Please design the floor of the control tower on a driverless cart. It carries the battery drawer and closes the tower against dirt from the wheels. Sixty a year.

Datum: the cart's front face (x, rearward) and centre line (y).
- Tower skin, inner faces: x = 1.5, y = ±268.5, front corner radius 33.5. The floor ends at x = 246.5.
- It rests on frame tubes: crosswise at x = 88 to 118 and from 232; lengthwise outside y = ±238.5, from x = 65 on.
- Two drawer slides along y, 330 mm long, at x = 72 and 182. M4 screws enter them from below at y = -74 and 1.
- Cable grommets for 48 mm holes at (195, 150), (190, 208) and (52, 95).
- A 22 mm sounder at (195, 95).

Drawer and battery weigh 16 kg, and run out 300 mm toward -y.

The floor is a flat sheet between the skins, laser cut from 2 mm DC01 and welded to skin and frame. Folded edges would add nothing, because tubes and skin already support it all round.

The slide at x = 182 is the worst placed, between tubes 114 mm apart. It brings 80 N: 80 x 114 / 4 = 2.3 N m over 330 mm of sheet, or about 10 MPa. With the drawer out, the slides bear on the side tube and pull up on their screws, by some 30 N at most.

The four screw holes are 5 mm for M4, so the slides can be set parallel before tightening. All four lie clear of the cross tubes and can be reached from below. The three 48 mm grommet holes also miss the tubes; the closest leaves 6.5 mm to the side tube. The sounder gets the standard 22.3 mm hole.

The part in OpenSCAD (millimetres):

```openscad
// Tower floor.

$fn = 96;

LENGTH = 850;
WIDTH = 540;
SKIN = 1.5;
CORNER = 35;
TOWER = 248;
SIDE = WIDTH / 2;
FLOOR_T = 2;
GROMMET_D = 48;
WAYS = [[195, 150],  // Power grommet
        [190, 208],  // Rear grommet
        [52, 95]];   // Front grommet
SOUNDER_AT = [195, 95];
HATCH_X = 127;
PANEL_HOLE = 22.3;  // IEC 60947-5-1 mounting hole
RUNNER_X = 55;
RUNNER_Y = -264;
RUNNER_HOLES = [40, 115, 190, 265];
FLOOR_SCREWS = [for (s = [-1, 1], i = [2, 3]) [HATCH_X + s * RUNNER_X, RUNNER_Y + RUNNER_HOLES[i]]];
CLEARANCE = 4.5;  // M4
eps = 1;

module holes(d, at) {
    for (p = at)
        translate(p) circle(d = d);
}

// The body's outline from above, so far inside its skin.
module plan(inset) {
    translate([CORNER, CORNER - SIDE])
        offset(r = CORNER - inset)
            square([LENGTH - 2 * CORNER, WIDTH - 2 * CORNER]);
}

linear_extrude(FLOOR_T)
    difference() {
        plan(SKIN);
        translate([TOWER - SKIN, -SIDE - eps])
            square([LENGTH - TOWER + SKIN + eps, WIDTH + 2 * eps]);
        holes(GROMMET_D, WAYS);
        holes(PANEL_HOLE, [SOUNDER_AT]);
        holes(CLEARANCE + 0.5, FLOOR_SCREWS);
    }
```
